Five round controls sit in a row on top of a delivery robot, the emergency stop in the middle, and this panel carries them. Each has an M16 thread and a 19 mm nut below; the stop's head is 28 mm across, its neighbours' collars 18 mm, and a fist may hit it with 200 N. The plastic cover beneath has a 156 × 32 mm opening ringed by an upstand 2 mm wide and 1.4 mm high, with a foam gasket outside it and bosses for 2.9 mm tapping screws at the corners of a 168 × 48 mm rectangle round the same centre. It is wiped wet, and 1,500 are needed a year.

A flat plate of 2 mm 5052-H32 is laser-cut, tumbled to take off the sharp edges and anodised against cleaners. It needs no tool.

The five 16.3 mm holes are 32 mm apart. That leaves 9 mm between the stop's head and the next collar, and the outermost nuts still clear the ends of the opening by 3 mm.

The panel rests on the upstand, so a blow goes into the cover and not into the foam. Take the worst case, in which one 32 mm pitch alone spans the opening: 200 × 32 / 4 = 1,600 N mm on (32 − 16.3) × 2² / 6 = 10.5 mm³ gives about 153 MPa, under the alloy's yield of some 190 MPa.

At 180 × 60 mm with R8 corners it covers the gasket and leaves 5.2 mm from each screw's centre to the nearest edge, which is the rounded corner. The screw holes are 3.2 mm.

CAD program (build123d, mm):

```python
"""Button panel. Carries the stop, power and wheel release buttons, the debug port and the colour camera"""

from build123d import *

SHEET = 2
BUTTONS = (180, 60)
BUTTON_D = 16
BUTTON_PITCH = 32
BUTTON_HOLES = (168, 48)
BUTTONS_R = 8
PANEL_HOLE = 3.2
SIDES = (-1, 1)


def grid(w, l, x=0.0, y=0.0):
    return [(x + sx * w / 2, y + sy * l / 2) for sx in SIDES for sy in SIDES]


with BuildPart() as p:
    with BuildSketch():
        RectangleRounded(*BUTTONS, BUTTONS_R)
        with GridLocations(BUTTON_PITCH, 0, 5, 1):
            Circle(BUTTON_D / 2 + 0.15, mode=Mode.SUBTRACT)
        with Locations(*grid(*BUTTON_HOLES)):
            Circle(PANEL_HOLE / 2, mode=Mode.SUBTRACT)
    extrude(amount=SHEET)

result = p.part
```
